This is the backbone of a bedside leg exerciser, 1,500 a year. Along it a screw drives an 82.3 mm carriage through 561.5 mm, between end blocks whose buffers take 5.1 mm each. Measured from the screw's axis, which lies 30 mm above the mattress, the carriage runs on four shoes 12 mm high whose outer faces stand 30.8 mm to each side. A 6 mm blade rises from it and carries up to 840 N lengthwise at a pin 50 mm up. A soft safety edge is stuck on the top along each side of the blade's way, 5.8 to 17.4 mm from the middle; pressed by a hand or heel, it stops the leg's bending. Each end block is held by four M5 screws at ±36.5 mm across and ±9 mm in height; these screws also earth the rail. Two 15 mm tubes slide in from one end, ±49.5 mm across and 9 mm below the axis. A coned 5.9 mm dog in each rises 2.2 mm out of its tube to lock it, first 167 mm from that end, then every 10 mm outward, twelve positions in all. The tubes carry a housing whose front edge is the pointer for the scale; when they are fully in, this edge stands over the rail, 74 mm from that same end. Sensor and switch leads must run the full length under cover.

Everything except the dogs' seats, the scale and the threads at the ends is constant along the length, so one aluminium extrusion does the work. Carriage, stroke and buffers add up to 82.3 + 561.5 + 10.2 = 654 mm.

The section is 120 × 42.5 mm with 2 mm walls. Shelves 12.5 mm apart guide the 12 mm shoes, and a 14.6 mm slot passes the blade. The hollow flanks stiffen the channel and serve as cable ducts. They also hold 15.6 mm bores for the tubes and four screw ports, tapped M5 for 16 mm at both ends. Each port opens into its duct, so it is no separate closed hollow in the die.

The roof of each tube bore is 0.8 mm thicker, because the dogs' conical seats are sunk there. The cutter reaches them through 6.2 mm holes in the floor, which leaves the visible top unbroken. Engraved ticks on the top show the settings from 10 to 70 mm; those for 80 and 90 are on the end cover. The rail is anodised before its ports are tapped, because the coating insulates and the screws that earth the rail need bare threads.

The part in CadQuery (millimetres):

```python
"""Rail. x runs across from the middle, y up from the mattress, with the screw's axis at y = 30, and z inward from the end where the tubes slide in.

Names in _Z give heights, and those in _Y places along the machine.
"""

import cadquery as cq


def pairs(*points):
    """Each point and its image on the other side of the machine."""
    return [(hand * p[0], *p[1:]) for p in points for hand in HANDS]


HANDS = (1, -1)  # the two sides of the machine
RAIL_Y, RAIL_HALF, RAIL_Z, RAIL_WALL = (186, 840), 60, (11, 53.5), 2
RAIL_TOP_R = 13
RAIL_FOOT_R = 9
SLOT_HALF = 7.3
SCREW_Z = 30
WEB_X, TRACK_X, TRACK_HALF = 31.2, 25, 6.25
PORT_X, PORT_DZ, PORT_D, PORT_GAP = 36.5, 9, 4.2, 2.1  # M5 screw ports
GUIDE_X, GUIDE_Z, GUIDE_Y = 49.5, 21, (660, 897)
GUIDE_D = 15
GUIDE_PLAY = 0.3
DOG_AT = 13
DOG_HOLE = 6
SEAT_WAY, SEAT_PILOT, SEAT_ROOF = 6.2, 2.5, 0.8  # the seats are sunk through holes in the rail's floor, into a thicker roof of the bore
SCALE_X, SCALE_Y = (21, 29), 766  # the front edge of the housing on the tubes stands on a tick at each setting from 10 to 70; the scale goes on over the end cover
INDEX_PITCH = 10
INDEXES = 12
TICK_DEEP = 0.3  # depth of the engraved ticks


def rounded(half):
    """A section that is symmetric about its y axis, from the (x, y, radius) corners of one half."""
    full = [*half, *[(-x, y, r) for x, y, r in reversed(half)]]
    return section(full)


def section(points):
    """A sketch from (x, y, radius) corners."""
    outline = [p[:2] for p in points]
    shape = cq.Sketch().polygon([*outline, outline[0]])
    for x, y, radius in points:
        shape = shape.vertices(cq.selectors.NearestToPointSelector((x, y, 0))).fillet(radius).reset()
    return shape


RAIL_L = RAIL_Y[1] - RAIL_Y[0]
PORTS = pairs((PORT_X, SCREW_Z - PORT_DZ), (PORT_X, SCREW_Z + PORT_DZ))
PORT_THREAD = 16
GUIDE_BORE = GUIDE_D + 2 * GUIDE_PLAY
SEAT_APEX = (GUIDE_BORE + DOG_HOLE) / 2  # of the seats' 90 degree cone, above the bore's axis
SEATS = pairs(*[(GUIDE_X, GUIDE_Z, RAIL_Y[1] - GUIDE_Y[0] - DOG_AT - n * INDEX_PITCH) for n in range(INDEXES)])
SCALE = [SCALE_Y + n * INDEX_PITCH for n in range(1, INDEXES)]
RAIL_TICKS = [(RAIL_Z[1], RAIL_Y[1] - y) for y in SCALE if y < RAIL_Y[1]]


def rail_body():
    """A slotted channel with two tracks, flanked by two cable ducts that carry the screw ports and the bores for the guide tubes."""
    (low, high), wall = RAIL_Z, RAIL_WALL
    tracks = [p for z in (SCREW_Z + TRACK_HALF + wall, SCREW_Z - TRACK_HALF) for p in ((WEB_X, z, 0.4), (TRACK_X, z, 0.5), (TRACK_X, z - wall, 0.5), (WEB_X, z - wall, 0.4))]
    channel = rounded([(RAIL_HALF, low, RAIL_FOOT_R), (RAIL_HALF, high, RAIL_TOP_R), (SLOT_HALF, high, 0.5), (SLOT_HALF, high - wall, 0.5), (WEB_X, high - wall, 1), *tracks, (WEB_X, low + wall, 1)])
    duct = cq.Workplane("XY").placeSketch(
        section([(WEB_X + wall, low + wall, 1), (RAIL_HALF - wall, low + wall, RAIL_FOOT_R - wall), (RAIL_HALF - wall, high - wall, RAIL_TOP_R - wall), (WEB_X + wall, high - wall, 1)])
    ).extrude(RAIL_L)
    bore = GUIDE_BORE / 2
    corner = cq.Sketch().rect(1.5 * bore, 2 * wall).vertices().fillet(1)
    return (
        cq.Workplane("XY")
        .placeSketch(channel)
        .extrude(RAIL_L)
        .cut(duct)
        .cut(duct.mirror("YZ"))
        .pushPoints(pairs((GUIDE_X, GUIDE_Z)))
        .circle(bore + wall)
        .extrude(RAIL_L)
        .pushPoints(pairs((GUIDE_X, GUIDE_Z + SEAT_ROOF)))
        .circle(bore + wall)
        .extrude(RAIL_L)
        .pushPoints(PORTS)
        .circle(PORT_D / 2 + wall)
        .extrude(RAIL_L)
        .pushPoints(PORTS)
        .circle(PORT_D / 2)
        .cutThruAll()
        .pushPoints(pairs((GUIDE_X, GUIDE_Z)))
        .circle(bore)
        .cutThruAll()
        .pushPoints(pairs((WEB_X + wall + bore * 0.75, low + 2 * wall)))  # the corner under the lower port is one void with the bore
        .placeSketch(corner)
        .cutThruAll()
        .pushPoints(pairs((PORT_X + 3, SCREW_Z + PORT_DZ)))
        .rect(4, PORT_GAP)
        .cutThruAll()
        .pushPoints(pairs((PORT_X, SCREW_Z - PORT_DZ + 3)))
        .rect(PORT_GAP, 4)
        .cutThruAll()
    )


def dog_seat():
    """About the bore's axis, y up: the way through the floor, the cone, and its pilot hole."""
    way, r, pilot, floor, roof = SEAT_WAY / 2, DOG_HOLE / 2, SEAT_PILOT / 2, RAIL_Z[0] - GUIDE_Z, GUIDE_BORE / 2 + RAIL_WALL + SEAT_ROOF
    return (
        cq.Workplane("XY")
        .polyline([(0, floor), (way, floor), (way, 0), (r, 0), (r, SEAT_APEX - r), (pilot, SEAT_APEX - pilot), (pilot, roof + 1), (0, roof + 1)])
        .close()
        .revolve(360, (0, 0, 0), (0, 1, 0))
    )


def scale_ticks(ticks):
    """Engraved lines on both sides of a top face that looks along y, each at its (y, z)."""
    half = (SCALE_X[1] - SCALE_X[0]) / 2
    end = (
        cq.Workplane("YZ")
        .polyline([(-TICK_DEEP, 0), (TICK_DEEP, 0), (0, TICK_DEEP)])
        .close()
        .revolve(180, (0, 0, 0), (1, 0, 0))
        .translate((half, 0, 0))
    )
    tick = (
        cq.Workplane("YZ")
        .polygon(4, 2 * TICK_DEEP)
        .extrude(half, both=True)
        .union(end)
        .union(end.mirror("YZ"))
        .val()
    )
    places = pairs(*[(sum(SCALE_X) / 2, y, z) for y, z in ticks])
    return cq.Workplane("XY").pushPoints(places).eachpoint(lambda loc: tick.moved(loc))


seat = dog_seat().val()
seats = cq.Workplane("XY").pushPoints(SEATS).eachpoint(lambda loc: seat.moved(loc))
threads = cq.Workplane("XY").pushPoints(PORTS).circle(2.5).extrude(PORT_THREAD)

result = (
    rail_body()
    .cut(threads)
    .cut(threads.translate((0, 0, RAIL_L - PORT_THREAD)))
    .cut(seats)
    .cut(scale_ticks(RAIL_TICKS))
)
```
